At the outer end of a wheel motor, this cover centres the rotor's floating bearing and keeps out dust and splashes. Zero is the motor housing's end face; outward is plus.

- Housing: bore 68.04 mm, outside 80 mm, M3 threads on a 74 mm circle every 90°, from 0°.
- Bearing: 24 mm outside, from −8.3 to −2.3 mm. It must slide endways, pressed by a spring washer.
- Cap outside it: 50.5 mm across, with a 23.96 mm spigot in to −1.5 mm and M3 screws on a 41 mm circle every 90°.
- Winding: ends at −6 mm, 43 mm inside. Rotor: 40 mm, ends at −10.5 mm, 2,000 rpm.
- At most 5 mm may stand outside the housing.
- 300 a year.

The bearing lies deeper than the winding's end, so a flat cover cannot hold it. A boss 32 mm across reaches in to −8.5 mm, inside the winding with 5.5 mm to spare all round and 2 mm short of the rotor. This saves length outside, where only a 2 mm flange remains.

Rotor and stator must stay concentric, so spigot and bearing seat are turned in one chucking, in 6061-T6 bar. The spigot is 68.00 mm, 0.04 mm under the housing's bore, and its face stays 1 mm off the winding. A groove in it squeezes a 1 mm O-ring by a fifth.

The 24 mm bore runs straight through. The bearing can slide in it, and the cap's spigot enters from outside to back the spring. The cap's threads are 4.6 mm deep, and their drill points stop 0.9 mm before the inner face, which keeps the motor sealed.

The model, in build123d:

```python
"""End cover."""

from math import cos, radians, sin, tan
from typing import NamedTuple
from build123d import *

PITCH = {2.5: 0.45, 3: 0.5, 4: 0.7, 5: 0.8}  # ISO 261 coarse threads
CLEAR = {3: 3.4, 4: 4.5, 5: 5.5}  # ISO 273 medium clearance holes
DRILL_POINT = 140
REAM_STOCK, REAM_RUN = 0.2, 1.0  # a reamed hole is drilled this much smaller and deeper
PILOT_PLAY = 0.04  # comes off each spigot
GLUE_GAP = 0.04
EDGE, LEAD_IN = 0.3, 0.5  # open edges of the outer pieces that are drawn square are broken by EDGE, or tumbled


class Round(NamedTuple):
    """A turned body: corners (diameter, level[, chamfer]) in rising order; its own origin lies at level base."""
    base: float
    outside: list
    inside: list = []


class Groove(NamedTuple):
    d: float  # at its floor
    mouth: float  # the diameter that it is cut from
    low: float
    high: float


class Holes(NamedTuple):
    """Equal holes from a face at this level, drilled along way (-1 down, 1 up)."""
    at: list
    level: float
    way: int
    d: float
    depth: float
    kind: str = "plain"  # plain, tapped or reamed
    blind: bool = False
    bore: tuple = ()  # counterbore: diameter, depth
    sink: float = 0  # countersink, 90 degrees
    point: float = DRILL_POINT

    @property
    def drill_d(self):
        return {"plain": self.d, "tapped": self.d - PITCH.get(self.d, 0), "reamed": round(self.d - REAM_STOCK, 1)}[self.kind]

    @property
    def drill_depth(self):
        return self.depth + self.blind * {"plain": 0, "tapped": 2 * PITCH.get(self.d, 0), "reamed": REAM_RUN}[self.kind]

    @property
    def tip(self):
        return self.drill_d / 2 / tan(radians(self.point / 2))


def polar(r, angle):
    return r * cos(radians(angle)), r * sin(radians(angle))


def circle_of(pcd, angles):
    return [polar(pcd / 2, a) for a in angles]


def evenly(count, start=0):
    return [start + 360 * k / count for k in range(count)]


CORE_D = 80
MOTOR_END = 55.5
END_FACE = 57.5
END_SCREW_AT, CAP_SCREW_AT = circle_of(74, evenly(4)), circle_of(41, evenly(4))
FRONT_BEARING = (12, 24, 6)
STATOR_D = 68
END_BOSS = 47
END_BOSS_D = 32
END_INSIDE = 50.5
CORD_GROOVE_W = 1.5
CORD_GROOVE_DEPTH = 0.8
STATOR_SEAT_D = STATOR_D + GLUE_GAP
END_COVER = Round(MOTOR_END, [(END_BOSS_D, END_BOSS, EDGE), (END_BOSS_D, END_INSIDE), (STATOR_SEAT_D - PILOT_PLAY, END_INSIDE, EDGE), (STATOR_SEAT_D - PILOT_PLAY, MOTOR_END),
                              (CORE_D, MOTOR_END, EDGE), (CORE_D, END_FACE, EDGE)],
                  [(FRONT_BEARING[1], END_BOSS, LEAD_IN), (FRONT_BEARING[1], END_FACE, LEAD_IN)])  # inside
END_GROOVE = Groove(STATOR_SEAT_D - 2 * CORD_GROOVE_DEPTH, STATOR_SEAT_D - PILOT_PLAY, 53.4, 53.4 + CORD_GROOVE_W)
END_COVER_HOLES = {
    "screw holes": Holes(END_SCREW_AT, END_FACE, -1, CLEAR[3], END_FACE - MOTOR_END),
    "cap screw holes": Holes(CAP_SCREW_AT, END_FACE, -1, 3, 4.6, "tapped", True)}


def contour(body):
    """The outside and the inside of a turned body as (radius, z) about its own origin, with the chamfers drawn."""
    inside = body.inside or [(0, body.outside[0][1]), (0, body.outside[-1][1])]
    loop = [(Vector(p[0] / 2, p[1] - body.base), p[2] if len(p) > 2 else 0) for p in body.outside + inside[::-1]]
    corners = []
    for k, (here, size) in enumerate(loop):
        ends = [here + (loop[n % len(loop)][0] - here).normalized() * size for n in (k - 1, k + 1)] if size else [here]
        corners.append([(p.X, p.Y) for p in ends])
    count = len(body.outside)
    return sum(corners[:count], []), sum(corners[count:], [])[::-1]


def half_section(points):
    with BuildSketch(Plane.XZ) as sketch:
        with BuildLine():
            Polyline(*points, close=True)
        make_face()
    return sketch.sketch


def section(body):
    outside, inside = contour(body)
    return half_section(outside + inside[::-1])


def cut_groove(groove, base):
    past = groove.mouth + (0.1 if groove.mouth > groove.d else -0.1)
    corners = [(groove.d, groove.low), (past, groove.low), (past, groove.high), (groove.d, groove.high)]
    revolve(half_section([(d / 2, level - base) for d, level in corners]), Axis.Z, mode=Mode.SUBTRACT)


def hole_solid(h):
    """One hole, with its mouth at the origin and its depth along +z."""
    r = h.d / 2
    points = [(0, 0)]
    if h.bore:
        points += [(h.bore[0] / 2, 0), (h.bore[0] / 2, h.bore[1]), (r, h.bore[1])]
    elif h.sink:
        points += [(h.sink / 2, 0), (r, h.sink / 2 - r)]
    else:
        points += [(r, 0)]
    points += [(r, h.depth)]
    if h.drill_depth > h.depth:
        points += [(h.drill_d / 2, h.depth), (h.drill_d / 2, h.drill_depth)]
    with BuildPart() as hole:
        revolve(half_section(points + [(0, h.drill_depth + h.blind * round(h.tip, 6))]), Axis.Z)
    return hole.part


def drill(holes, base, plane=Plane.XY):
    for h in holes.values():
        one = hole_solid(h)
        add([plane.location * Location((x, y, h.level - base), (0 if h.way > 0 else 180, 0, 0)) * one for x, y in h.at], mode=Mode.SUBTRACT)


with BuildPart() as part:
    revolve(section(END_COVER), Axis.Z)
    cut_groove(END_GROOVE, END_COVER.base)
    drill(END_COVER_HOLES, END_COVER.base)

result = part.part
```
